Grind size in this hand coffee mill is set by raising or lowering a spindle that hangs on one nut. Design the nut. Heights are from the bronze face on which it turns.

- Bronze face: 8.5 mm inside, 13.6 mm outside.
- Spindle: M8 × 1 thread, which starts between 1.1 and 4.1 mm up, depending on the setting. Below it the spindle is plain, 7.97 mm across.
- Another nut on the spindle comes down to 27 mm.
- A locking leg, 6 mm wide and 1.5 mm thick, stands upright with its inner face 9 mm from the axis. It spans at least 7.1 to 21 mm at every setting and can reach down to 4 mm. It must be able to lock the nut to the spindle.
- One locking step may move the spindle by 0.25 mm at most.
- Turned by the fingers; load 200 N downward.
- 400 a year.

Five notches on a 1 mm pitch give steps of 0.2 mm, inside the 0.25 mm allowed.

The notches are milled in a star, 25.5 mm across and 4 mm thick, which the fingers can grip. Each is 6.6 mm wide, so the 6 mm leg drops in with 0.3 mm a side. The roots lie 7.5 mm from the axis, clear of the leg and still 3.5 mm outside the thread. The star is at the top, from 13.5 to 17.5 mm, well within the leg's span. Everything below it stays within 7.5 mm of the axis, so the leg can pass.

A recess 8.5 mm wide and 6 mm deep clears the plain part of the spindle, even at the finest setting, where the thread starts 4.1 mm up. Above it are 11.5 mm of thread.

At 200 N mild steel is ample. The nut is turned from bar with a faced lower end, tapped, milled, tumbled and blackened.

The part in FreeCAD (millimetres):

```python
"""Adjusting nut."""

import FreeCAD as App
import Part
from FreeCAD import Vector

THREAD = 8
NUT_H, STAR_D, STAR_T, NOTCHES, NOTCH_W, NOTCH_ROOT, NOTCH_CORNER_R = 17.5, 25.5, 4, 5, 6.6, 7.5, 1.6
NECK_Z, NECK_R = 8.5, 4
RIM_Z, RIM_R = NUT_H - 0.7, 1
NUT = [(7, 0), (7.5, 0.5), (7.5, 4.5), (5.6, NECK_Z), (5.6, NUT_H - STAR_T), (STAR_D / 2, NUT_H - STAR_T), (STAR_D / 2, RIM_Z), (7, NUT_H)]
NUT_RECESS_D, NUT_RECESS_H = 8.5, 6


def edges_at(shape, z):
    """Edges whose ends all lie at height z."""
    return [e for e in shape.Edges if all(abs(v.Z - z) < 1e-5 for v in e.Vertexes)]


# Turned piece, with its neck and rim rounded
profile = [Vector(r, 0, z) for r, z in [(0, 0)] + NUT + [(0, NUT_H), (0, 0)]]
nut = Part.Face(Part.makePolygon(profile)).revolve(Vector(0, 0, 0), Vector(0, 0, 1), 360)
nut = nut.makeFillet(NECK_R, edges_at(nut, NECK_Z))
nut = nut.makeFillet(RIM_R, edges_at(nut, RIM_Z))

# Notches around the star
notch = Part.makeBox(STAR_D, NOTCH_W, STAR_T, Vector(NOTCH_ROOT, -NOTCH_W / 2, NUT_H - STAR_T))
notch = notch.makeFillet(NOTCH_CORNER_R, [e for e in notch.Edges if e.BoundBox.ZLength > STAR_T / 2])
for i in range(NOTCHES):
    nut = nut.cut(notch.rotated(Vector(0, 0, 0), Vector(0, 0, 1), -90 + i * 360 / NOTCHES))

# Threaded hole and the recess below it
nut = nut.cut(Part.makeCylinder(THREAD / 2, NUT_H))
nut = nut.cut(Part.makeCylinder(NUT_RECESS_D / 2, NUT_RECESS_H))

result = nut.removeSplitter()
Part.show(result)
```
